This is the end of a robot arm, where customers bolt on grippers. Datum: the last joint's mouth, z = 0, with your part towards −z. The mouth is bored Ø81, and a lip on your part may turn inside it up to z = 2.

The tool face is at z = −47, to ISO 9409-1-50-4-M6, with its pin at 0°. The joint's Ø74.9 spigot ends at z = −8.5. It has sixteen radial M2.5 threads at z = −2.5, the first at 11.25°, and a 2.5 mm pin 33.6 mm out at 0°. A Ø88 rubber band rests at z = −5.

Inside goes a Ø59 circuit board, cut to 42 mm wide by flats at 90° and 270°, with four M2.5 screws on 43 × 18 mm. With its spacers and wire loop it needs 22 mm of depth. A push button (M10 x 0.75, in a Ø18.9 ring) sits at 90° and an M12 tool socket (M16 x 1.5, Ø18.4 collar) at 270°.

Load: 16 kg centred 50 mm ahead, 70 Nm peak. IP54, and each arm is leak tested. 500 a year.

The standard's recess and spigot and the joint's socket must run true to each other, so I turn all three on one piece of 6061-T6 and mill the rest.

The body is Ø88, like the band. A Ø61 pocket from the joint's side takes the board and is 23.5 mm deep below the spigot. That leaves a 9 mm floor behind the centring recess and 15 mm behind the tool face. The M6 holes are drilled 11 mm deep, so 4 mm of metal still closes each one against water.

The side wall is 13.5 mm thick. Button and tool socket sit in Ø19 recesses with flat seats 39.5 mm from the axis. The socket's O-ring and the button's ring need those seats, and 9 mm of thread remains behind them.

A small M3 port in the side lets the tester put pressure into the arm. In the coupling, 70 Nm ÷ 37.5 mm ÷ 16 is 117 N on each M2.5 screw.

CAD program (CadQuery, mm):

```python
"""Tool flange."""

import math
import cadquery as cq

TOOL_OFFSET = 103
PITCH = {2.5: 0.45, 3: 0.5, 6: 1.0}
CLEARANCE_HOLE = {2.5: 2.9}
SUNK_HEAD, SUNK_RIM = {2.5: 4.7}, 0.2  # DIN 965: head
LEAD_IN = 0.5
EDGE = 0.3
REAMING, REAMER_ROOM = 0.2, 0.6

# A spigot in a socket, clocked by a pin and drawn home by countersunk radial screws under a band.
# Radii; z = 0 where the band ends, the socket lies below.
SKIN = 44
GAP = 5
LIP = 40
SOCKET = 37.5
PASSAGE = 30.5
FLOOR = -8.5
SCREW = 2.5
SCREWS = 16
PIN = 2.5
PIN_CIRCLE = 33.6
SEAT = LIP - SUNK_RIM

LIP_END = 2
PIN_LENGTH = 8
SINK_RUN_OUT = 1
SCREW_DRAW = 0.15
BAND_FOOT, BAND_FOOT_DEPTH = 2.5, 2  # the unbroken groove that a band stands and seals in

MIDDLE = 56  # from the mouth to the axis of the stub
TOOL_FACE = MIDDLE - TOOL_OFFSET
TOOL_SPIGOT, TOOL_SPIGOT_HEIGHT, TOOL_RECESS, TOOL_RECESS_DEPTH = 31.5, 6, 15.75, 6  # ISO 9409-1-50-4-M6
TOOL_CIRCLE, TOOL_THREAD_DEPTH, TOOL_PIN, TOOL_PIN_DEPTH = 25, 8, 6, 7  # ISO 9409-1-50-4-M6
TOOL_FLOOR = -32
TOOL_BOARD_HOLES = (43, 18)
BUTTON_Z = -25
BUTTON_SEAT = 39.5
LIGHT_RING = 19
BUTTON_THREAD = 10
OUTLET_Z, OUTLET_SEAT, OUTLET_THREAD = -23, 39.5, 16  # M12 socket in M16 x 1.5
VENT_ANGLE = 135


def drill_depth(thread, depth):
    return depth + 3 * PITCH[thread]


def tapped(thread, depth):
    """Drill, thread and their depths, for cboreHole."""
    return thread - PITCH[thread], thread, depth, drill_depth(thread, depth)


def reamed_hole(diameter, depth):
    """Drill, reamer and their depths, for cboreHole."""
    return round(diameter, 1) - REAMING, diameter, depth, depth + REAMER_ROOM


def radial(radius, z, angle):
    """A workplane on a cylinder that looks outward."""
    x, y = math.cos(math.radians(angle)), math.sin(math.radians(angle))
    return cq.Workplane(cq.Plane(origin=(radius * x, radius * y, z), xDir=(-y, x, 0), normal=(x, y, 0)))


def tool_outline():
    front = TOOL_FACE + TOOL_SPIGOT_HEIGHT
    spigot = TOOL_SPIGOT - 0.01
    return [
        (0, TOOL_FACE + TOOL_RECESS_DEPTH),
        (TOOL_RECESS, TOOL_FACE + TOOL_RECESS_DEPTH),
        (TOOL_RECESS, TOOL_FACE + LEAD_IN),
        (TOOL_RECESS + LEAD_IN, TOOL_FACE),
        (spigot - LEAD_IN, TOOL_FACE),
        (spigot, TOOL_FACE + LEAD_IN),
        (spigot, front),
        (SKIN - LEAD_IN, front),
        (SKIN, front + LEAD_IN),
        # From the band's shoulder over the lip into the socket
        (SKIN, -GAP),
        (LIP + BAND_FOOT, -GAP),
        (LIP + BAND_FOOT, -GAP - BAND_FOOT_DEPTH),
        (LIP, -GAP - BAND_FOOT_DEPTH),
        (LIP, LIP_END - EDGE),
        (LIP - EDGE, LIP_END),
        (SOCKET + LEAD_IN, LIP_END),
        (SOCKET, LIP_END - LEAD_IN),
        (SOCKET, FLOOR),
        (PASSAGE + EDGE, FLOOR),
        (PASSAGE, FLOOR - EDGE),
        (PASSAGE, TOOL_FLOOR),
        (0, TOOL_FLOOR),
    ]


def make_tool_flange():
    tool_face = cq.Workplane(cq.Plane(origin=(0, 0, TOOL_FACE), xDir=(1, 0, 0), normal=(0, 0, -1)))
    flange = (
        cq.Workplane("XZ")
        .polyline(tool_outline())
        .close()
        .revolve(360, (0, 0, 0), (0, 1, 0))
        .copyWorkplane(tool_face)
        .polarArray(TOOL_CIRCLE, 45, 360, 4)
        .cboreHole(*tapped(6, TOOL_THREAD_DEPTH))
        .copyWorkplane(tool_face)
        .pushPoints([(TOOL_CIRCLE, 0)])
        .cboreHole(*reamed_hole(TOOL_PIN, TOOL_PIN_DEPTH))
        .copyWorkplane(cq.Workplane("XY", origin=(0, 0, TOOL_FLOOR)))
        .rarray(*TOOL_BOARD_HOLES, 2, 2)
        .cboreHole(*tapped(2.5, 6.5))
    )

    for z, angle, seat, thread in (
        (BUTTON_Z, 90, BUTTON_SEAT, BUTTON_THREAD),
        (OUTLET_Z, 270, OUTLET_SEAT, OUTLET_THREAD),
    ):
        flange = (
            flange.copyWorkplane(radial(SKIN, z, angle))
            .pushPoints([(0, 0)])
            .cboreHole(thread, LIGHT_RING, SKIN - seat, SKIN - PASSAGE + 2)
        )

    # leak-test port
    flange = (
        flange.copyWorkplane(radial(SKIN, BUTTON_Z, VENT_ANGLE))
        .pushPoints([(0, 0)])
        .cboreHole(3 - PITCH[3], 3, 6, SKIN - PASSAGE + 1)
    )

    for k in range(SCREWS):
        flange = (
            flange.copyWorkplane(radial(SEAT + SINK_RUN_OUT, -GAP / 2 - SCREW_DRAW, 360 / SCREWS * (k + 0.5)))
            .pushPoints([(0, 0)])
            .cskHole(
                CLEARANCE_HOLE[SCREW],
                SUNK_HEAD[SCREW] + 2 * SINK_RUN_OUT,
                90,
                SEAT + 1 - SOCKET + SINK_RUN_OUT,
            )
        )

    return (
        flange.copyWorkplane(cq.Workplane("XY", origin=(0, 0, FLOOR)))
        .pushPoints([(PIN_CIRCLE, 0)])
        .cboreHole(*reamed_hole(PIN + 0.03, PIN_LENGTH / 2 + 0.3))
    )


result = make_tool_flange()
```
